- Job: carries the upper run of a pool robot's rubber track where it bends by 34°, and keeps it in line.
- Datum: the axis, with z = 0 at the roller's inner end; the track covers z 0.4 to 38.4.
- Track: flat inner face to run at a radius of 17.3 mm. It has two rows of teeth, 2.1 mm high, at z 0.4 to 14.1 and 17.9 to 32.
- Fixed bush: a flange 22.4 mm across that ends at z -0.2, then 18.4 mm narrowing to 18.1 at a shoulder at z 14.7, then 15.7 narrowing to 15.4 at z 27.7, where a 21 mm disc closes it.
- Track tension: 27 N at rest, about 110 N at peak in reverse.
- About 110 rpm, in water with sand, no grease.
- Needed: 40,000 a year.

At peak the track presses on the roller with 2 × 110 × sin 17° = 64 N. That is light, so a thin moulded drum is enough. POM runs wet on a plastic bush without grease.

The drum has a radius of 15.2 mm, on which the tips of the track's teeth ride. A 3 mm ring in the middle rises to 17.3 mm: it carries the belt's flat face and, between the two rows, guides the track with 0.4 mm a side. The roller needs no teeth because it only follows.

A hub with one plain bore fits the bush only beyond its shoulder, from z 14.9 to 27.5, so the load at z 16 falls near its inner end. Wear will be highest there and has to be tested. If it is too fast, a second sleeve from the web to z 0, with 0.1 mm of play a side on the bush's thicker part, puts a bearing on both sides of the load. The hub has 0.1 mm of play a side and 0.2 mm at each end. A 2.2 mm web in line with the ring joins it to the 2 mm rim.

The model, in CadQuery:

```python
"""Roller."""

from math import radians, tan
import cadquery as cq

FINE_DRAFT = tan(radians(0.6))  # on the bore
SNUG = 0.1
ROLLER_R = 15.2
COG_H = 2.1
WHEEL_X, WHEEL_W, WEB = 142.6, 32, (14.9, 17.1)
GUIDE = (14.5, 17.5)  # the guide ring, from the roller's inner end
STUB_END = 170.3
BUSH_R = 8
END_PLAY = 0.2
HUB_L = STUB_END - END_PLAY - WHEEL_X


def half_section(*points):
    return cq.Workplane("XZ").polyline(points).close()


def land(r, x):
    """The bore's radius at x, measured from the robot's middle. It is r at the roller's inner end, WHEEL_X, and narrows outward by its draft."""
    return r - (x - WHEEL_X) * FINE_DRAFT


def hub_section():
    """The hub's section; z = 0 is the roller's inner end."""
    end, bore = HUB_L, BUSH_R + SNUG
    return half_section((bore + 0.3, WEB[0]), (BUSH_R + 2.4, WEB[0]), (BUSH_R + 2.2, end), (land(bore, WHEEL_X + end), end), (land(bore, WHEEL_X + WEB[0] + 0.45), WEB[0] + 0.45))


r, end = ROLLER_R, WHEEL_W
roller = half_section((r - 2, 0), (r - 0.15, 0), (r, GUIDE[0]), (r + COG_H, GUIDE[0]), (r + COG_H, GUIDE[1]), (r, GUIDE[1]), (r - 0.15, end), (r - 2, end),
                      (r - 2.15, WEB[1]), (BUSH_R + 1, WEB[1]), (BUSH_R + 1, WEB[0]), (r - 2.15, WEB[0])).revolve(360, (0, 0, 0), (0, 1, 0))
roller = roller.union(hub_section().revolve(360, (0, 0, 0), (0, 1, 0)))

result = roller
```
